A robot's thigh consists of two 4 mm plates, 40 mm apart, and along one edge it needs a member that ties them together and takes the blow when the knee reaches its stop; four a year. From the middle of the thigh, the plates' straight edges lie 35 mm off the centreline, with holes for 2.9 mm screws 10.5 mm to each side along the thigh and 30 mm off the centreline. Two motors, 87 mm across, turn between the plates with their axes 52.5 mm to each side and their rims 9 to 20 mm from the inner plate, and the shin's stop lands on the inner plate's edge, 7.5 to 17.5 mm from the middle, with its face 38 mm off the centreline and a push of up to 460 N.

Two jobs meet here: spacing the plates, and giving the shin's stop something softer than a bare laminate edge. A rail 3 mm thick fills the room between the edge at 35 mm and the stop at 38 mm, so the push goes straight through it into the plate. Over 10 mm of a 4 mm edge that is 460 / 40 = 11.5 MPa, which ABS bears.

The rail is 5 mm wide and 57 mm long, and a second one lies on the other plate's edge. Two rungs, 6 mm thick, fill the 40 mm between the plates and sit over the screw holes. Each end has a 10 mm deep pilot for a thread-forming screw. The rungs reach in to 26.5 mm from the centreline, which leaves 3.6 mm to the motors, and the space between them stays open for air.

It is printed in ABS with the rails' outer faces on the bed, so the stop presses the layers together.

The model, in CadQuery:

```python
"""Thigh ladder. Two rails on the edges of the thigh plates and two rungs between the plates; x from the thigh's middle."""

import cadquery as cq

PITCH_Z = 477
KNEE_Z = 372
THIGH = PITCH_Z - KNEE_Z
ST29_PILOT = 2.3


def four(x, y, about=0):
    return [(about + i * x, j * y) for i in (-1, 1) for j in (-1, 1)]


PLATE_T = 4
ENCODER_BACK = 44
THIGH_WAIST = 35
LADDER_SCREWS, LADDER_L, LADDER_RAIL = four(10.5, 30, THIGH / 2), 57, (3, 5)
LADDER_V = THIGH_WAIST + LADDER_RAIL[0]


def holes(d, z0, z1, at):
    return cq.Workplane("XY", origin=(0, 0, z0)).pushPoints(at).circle(d / 2).extrude(z1 - z0)


top, screws = ENCODER_BACK + PLATE_T, [(u - THIGH / 2, v) for u, v in LADDER_SCREWS if v > 0]

rail = cq.Workplane("XY", origin=(0, THIGH_WAIST, 0)).box(LADDER_L, *LADDER_RAIL, centered=(True, False, False))
rungs = (
    cq.Workplane("XY", origin=(0, 26.5, PLATE_T))
    .pushPoints([(x, 0) for x, _ in screws])
    .box(6, LADDER_V - 26.5, ENCODER_BACK - PLATE_T, centered=(True, False, False))
)
ladder = (
    rungs.union(rail)
    .union(rail.translate((0, 0, top - LADDER_RAIL[1])))
    .cut(holes(ST29_PILOT, PLATE_T, PLATE_T + 10, screws))
    .cut(holes(ST29_PILOT, ENCODER_BACK - 10, ENCODER_BACK, screws))
)

result = ladder
```
